- Carries one main thruster behind and beside the hull of an underwater vehicle.
- Datum: first row of screws in the supporting knee; distances run aft.
- Knee: flat face 64 high, M8 threads at 0 and 86, each pair ±16 from the centre line. A shoulder stands 46 forward of the datum.
- Thruster, on the same side as the knee: a socket with M6 threads at 158 and 188, ±12; a clamp ring with M5 threads at 229, ±21. Both have flat faces in the plane of the knee's.
- The propeller's duct begins at 341 and ends at 426.
- The outboard face must not catch ropes.
- Load: 300 N sideways at the duct's aft end.
- 24 a year, in sea water.

All three neighbours offer flat faces in one plane, so a plain bar does the work. I saw it from 80 × 20 bar of 6061, 331 long, mill it to 64 wide and drill it in a jig. It starts 1 mm behind the knee's shoulder and ends at 286, short of the duct.

The sideways push bends it most. At the second row of M8 screws it makes 300 N × 0.34 m = 102 N m. Beside two countersunk holes about 2.6 cm³ of section modulus is left, so the bar sees about 40 MPa, far below what 6061-T6 stands.

Ten screws go in from outboard: four M8, four M6 and two M5. All heads are sunk 0.2 below the face and the long edges are rounded at 2 mm, so a rope slides off. The same bar fits port and starboard.

The part in OpenSCAD (millimetres):

```openscad
// Boom.
//
// The part's x runs aft from its forward end, 45 forward of the brief's datum; z runs outboard from the face that lies on the knee.
// Constants with X in their names are stations from the vehicle's nose, where the datum is at 3424.

$fn = 96;

TUBE_D = 64;
BOOM_T = 20;
BOOM_X0 = 3378;
BOOM_X1 = 3710;
LAP_SCREWS_X = [3424, 3510];
MAIN_X = 3622;
CLAMP_Z = 23;
CLAMP_T = 15.88;
SIDES = [-1, 1];
CLEARANCE = [[3, 3.4], [4, 4.5], [5, 5.5], [6, 6.6], [8, 9], [10, 11]];

SOCKET_SCREWS = [for (z = [-40, -10], s = SIDES) [z, s * 12]];
CLAMP_SCREW_Y = 21;
LAP_SCREW_Y = 16;
BOOM_START = BOOM_X0 + 1;
BOOM_EDGE = 2;

BOOM_LAP_SCREWS = [for (x = LAP_SCREWS_X, s = SIDES) [x, s * LAP_SCREW_Y]];
BOOM_SOCKET_SCREWS = [for (p = SOCKET_SCREWS) [MAIN_X + p[0], p[1]]];
BOOM_RING_SCREWS = [for (s = SIDES) [MAIN_X + CLAMP_Z + CLAMP_T / 2, s * CLAMP_SCREW_Y]];

length = BOOM_X1 - BOOM_START;
width = TUBE_D;
height = BOOM_T;
edge = BOOM_EDGE;

// Clearance hole whose ISO 10642 head lies a little below the face.
module sunk(m, through, below = 0.2) {
    r = lookup(m, CLEARANCE) / 2;
    sink = 2.24 * m + 2 * below;
    rotate_extrude()
        polygon([
            [0, 1],
            [sink / 2 + 1, 1],
            [r, r - sink / 2],
            [r, -through - 1],
            [0, -through - 1]
        ]);
}

module boom_screws(spots, m) {
    for (p = spots)
        translate([p[0] - BOOM_START, p[1], BOOM_T])
            sunk(m, BOOM_T);
}

difference() {
    translate([0, 0, height / 2])
        rotate([90, 0, 90])
            linear_extrude(length)
                offset(r = edge)
                    square([width - 2 * edge, height - 2 * edge], center = true);

    boom_screws(BOOM_LAP_SCREWS, 8);
    boom_screws(BOOM_SOCKET_SCREWS, 6);
    boom_screws(BOOM_RING_SCREWS, 5);
}
```
